- Holds a small servo's output still, so that the servo turns the camera pod that it sits in.
- All positions lie along the tilt axis, from the middle of the pod.
- Servo output: 2.9 mm across with two flats 2.1 mm apart, from 9.8 to 12.8 mm.
- The horn passes out through the pod's hollow journal, bore 6 mm, which turns 90 degrees round it and ends at 21.7 mm.
- Fixed bracket: two flat ribs 2.44 mm apart, from 22.6 mm outward; a solid wall at 24.8 mm.
- Torque: 7 mN m in use, 20 mN m at the servo's limit.
- Pushed on by hand along the axis; 100,000 a year.

20 mN m has to pass through a 6 mm hole without touching it. The horn is a stepped pin: 4.8 mm across at the servo, then 3.6 mm through the journal, which leaves more than 1 mm all round.

At the inner end, a socket 3 mm deep copies the output's two flats with 0.04 mm of play, inside a wall of about 0.9 mm. At the outer end the pin has flats 2.4 mm apart and stops at 24.2 mm, short of the wall. Even a round pin of only 2.4 mm would see about 7 MPa in shear at 20 N mm (16 × 20 / (π × 2.4³)). On the ribs, 1.6 mm of flat takes roughly 10 MPa at its edges.

Acetal carries both, and slides well if the journal ever touches it. The horn is moulded along its axis, so socket and flats come out of a straight mould.

The part in build123d (millimetres):

```python
"""Servo horn. Ties the servo's output to the bracket through the right journal."""

import math
from build123d import *

DRAFT = 1
RIB_DRAFT = 0.5
JOURNAL_END = 21.7
SERVO_TOP = 9.5
SPLINE_D, SPLINE_FLATS, SPLINE_L = 2.9, 2.1, 3
HORN_D = 4.8
HORN_START = SERVO_TOP + 0.3
HORN_END = 24.2
HORN_FLATS = 2.4


def lean(height, angle=DRAFT):
    return abs(height) * math.tan(math.radians(angle))


def post(d, root, tip, draft=RIB_DRAFT):
    """A round boss or core pin, d across at its tip and thicker towards its root."""
    plane = Plane((0, 0, root), x_dir=(1, 0, 0), z_dir=(0, 0, tip - root))
    if not draft:
        return Solid.make_cylinder(d / 2, abs(tip - root), plane)
    return Solid.make_cone(d / 2 + lean(tip - root, draft), d / 2, abs(tip - root), plane)


def along_x(shape):
    return Rot(0, 90, 0) * shape


def flatted(d, flats, start, end):
    """A length of shaft along z with two flats."""
    with BuildPart() as shaft:
        with BuildSketch(Plane.XY.offset(start)):
            Circle(d / 2)
            Rectangle(flats, d + 1, mode=Mode.INTERSECT)
        extrude(amount=end - start)
    return shaft.part


with BuildPart() as horn:
    add(along_x(post(HORN_D, HORN_START, HORN_START + SPLINE_L + 1.2)))
    add(along_x(post(3.6, HORN_START + SPLINE_L, JOURNAL_END + 0.5)))
    add(along_x(flatted(3.6, HORN_FLATS, JOURNAL_END, HORN_END)))
    add(along_x(flatted(SPLINE_D + 0.06, SPLINE_FLATS + 0.04, HORN_START, HORN_START + SPLINE_L)), mode=Mode.SUBTRACT)

result = horn.part
```
